It closes a pyrometer's rear to IP67 and carries the optical tube. Datum: the jacket's rear face, 90 across, with M4 holes 6 deep at 39.5 radius, 30°, 150° and 270° from the connector. Inside it is a 68 casing bore.

Behind the datum, the tube's flange (58 across, with a flat 21 from the axis on the connector's side for the wires, 3.5 thick, M3 × 8 screws at 25.5 radius, 60°, 180° and 300°) seats at 10.5. A spring washer, 33 to 38 across, presses there with 12 N. A 25 mm knob passes through the centre.

A cap seats at 18.5: M32 × 1.5 stub, 7.5 long, 30 neck with 1.5 O-ring. Fingers must reach its 33 mm grip. The connector enters radially at 9: M10 × 0.75, 11 long, 8.5 neck with 1.5 O-ring. A plug 8.6 across goes through first. Stay within 50 mm behind the datum. Surroundings: 180 °C.

Aluminium 6061 carries heat to the cooled jacket and is easily turned, milled and anodised. A 67.9 spigot, 6 mm long, enters the casing with an O-ring squeezed 23%.

An 8 mm floor separates the tube's seat from the cap's seat. The M3 holes are blind and leave 1.4 mm beyond the drill's point, so they open no leak. Behind the floor a 67 mm well gives fingers 17 mm all round the grip.

The M4 heads sit at the bottom of slots 23.5 deep. That leaves 15.5 mm under the head, so a 20 mm screw enters the jacket by 4.5. The slots are open to the outside, with 1.75 mm of wall toward the well.

The connector's port is drilled through at 9.25 for the plug. It runs on as a trough in the floor, which gives the wires room. Both ports have 30° lead-ins for their rings.

CAD program (CadQuery, mm):

```python
"""Rear cover. The face on the jacket is z = 0; the connector lies along +X. The well leaves room for fingers round the cap."""

from math import radians, tan
import cadquery as cq

EDGE = 0.5  # broken edge
SLIP = 0.1  # taken off the spigot's diameter
GLAND = 1.15
GLAND_W = 2.2
LEAD_L = 0.7
LEAD_ANGLE = 30
FINE = 0.75
COVER_D, COVER_L, COVER_EDGE = 92, 39, 1.5
SLOT_ANGLE, SLOT_W, SLOT_L, COVER_SCREW_R = -90, 8.5, 23.5, 39.5
SPIGOT_L, COVER_SEAL_Z, COVER_BORE, WELL_D, WELL_Z, TUBE_Z = 6, 2, 62, 67, -18.5, -10.5
PLUG_Z = -9
PLUG_SEAT = 45
PLUG_M = 10
PLUG_NECK = 8.5
PLUG_SPOT = 13
PLUG_TAP = 12.5
PLUG_HOLE = 22  # passes the lead's crimp housing, and runs on under the wires as a deburred trough in the floor
CAP_M = 32
CAP_NECK = 30
CAP_GLAND = 1.25
CASING_BORE = 68
TUBE_SCREWS, TUBE_SCREW_R, TUBE_TAP = (60, 180, 300), 25.5, 5.3


def section(*corners):
    """Half section of a round piece: corners are (diameter, z) or (diameter, z, chamfer)."""
    points = []
    for i, (d, z, *size) in enumerate(corners):
        corner = cq.Vector(d / 2, z)
        if size:
            for other in (corners[i - 1], corners[(i + 1) % len(corners)]):
                along = (cq.Vector(other[0] / 2, other[1]) - corner).normalized()
                points.append(corner + along * size[0])
        else:
            points.append(corner)
    return cq.Workplane("XZ").polyline(points).close()


def groove(d, root, z, width):
    """The four corners of a groove, in rising order."""
    return [(d, z), (root, z), (root, z + width), (d, z + width)]


def side(x, z, way=1):
    """A plane across X, facing out toward the connector (way 1) or away from it (-1)."""
    return cq.Plane(origin=(way * x, 0, z), xDir=(0, 0, 1), normal=(way, 0, 0))


def solid(*corners):
    """A plain round body or hole."""
    return section(*corners).revolve(360, (0, 0, 0), (0, 1, 0))


def tapped(d, pitch, depth):
    """A blind tapped hole below z = 0: the thread, the drill's run-on and its point."""
    core, end = d - pitch, depth + 1.6 * pitch
    return solid((0, 0), (d, 0), (d, -depth), (core, -depth), (core, -end), (0, -end - 0.18 * core))


def mouth(d, z, way=1):
    """The corners of an O-ring's port from its face at z inward: lead-in and bore. It opens toward +Z (way 1) or -Z."""
    return [(d + 2 * LEAD_L * tan(radians(LEAD_ANGLE)), z), (d, z - way * LEAD_L), (d, z - way * GLAND_W)]


def port(spot, neck, thread, depth, pitch, through):
    """A spot face at z = 0, the O-ring's mouth and the thread below it."""
    return solid((0, spot), (spot, spot), (spot, 0), *mouth(neck + 2 * GLAND, 0), (thread, -GLAND_W), (thread, -depth),
                 (thread - pitch, -depth), (thread - pitch, -through), (0, -through))


rear, spigot = -COVER_L, CASING_BORE - SLIP
body = solid((WELL_D, rear, EDGE), (COVER_D, rear, COVER_EDGE), (COVER_D, 0, 0.3), (spigot, 0),
             *groove(spigot, CASING_BORE - 2 * GLAND, COVER_SEAL_Z, GLAND_W), (spigot, SPIGOT_L, EDGE), (COVER_BORE, SPIGOT_L),
             (COVER_BORE, TUBE_Z), (CAP_M, TUBE_Z), (CAP_M, WELL_Z + GLAND_W), *mouth(CAP_NECK + 2 * CAP_GLAND, WELL_Z, -1)[::-1],
             (WELL_D, WELL_Z))

# screw slots
slots = (
    cq.Workplane("XY", origin=(0, 0, rear))
    .polarArray(COVER_SCREW_R + SLOT_W, SLOT_ANGLE, 360, 3)
    .slot2D(3 * SLOT_W, SLOT_W)
    .extrude(SLOT_L)
)
screw_holes = (
    cq.Workplane("XY", origin=(0, 0, rear))
    .polarArray(COVER_SCREW_R, SLOT_ANGLE, 360, 3)
    .circle(4.5 / 2)
    .extrude(COVER_L)
)

tap = tapped(3, 0.5, TUBE_TAP).val()
tube_holes = (
    cq.Workplane("XY", origin=(0, 0, TUBE_Z))
    .polarArray(TUBE_SCREW_R, TUBE_SCREWS[0], 360, 3)
    .eachpoint(lambda loc: tap.moved(loc), True)
)

plug = port(PLUG_SPOT, PLUG_NECK, PLUG_M, PLUG_TAP, FINE, PLUG_HOLE).val()
plug_port = cq.Workplane(obj=plug.moved(side(PLUG_SEAT, PLUG_Z).location))

result = body.cut(slots).cut(screw_holes).cut(tube_holes).cut(plug_port)
```
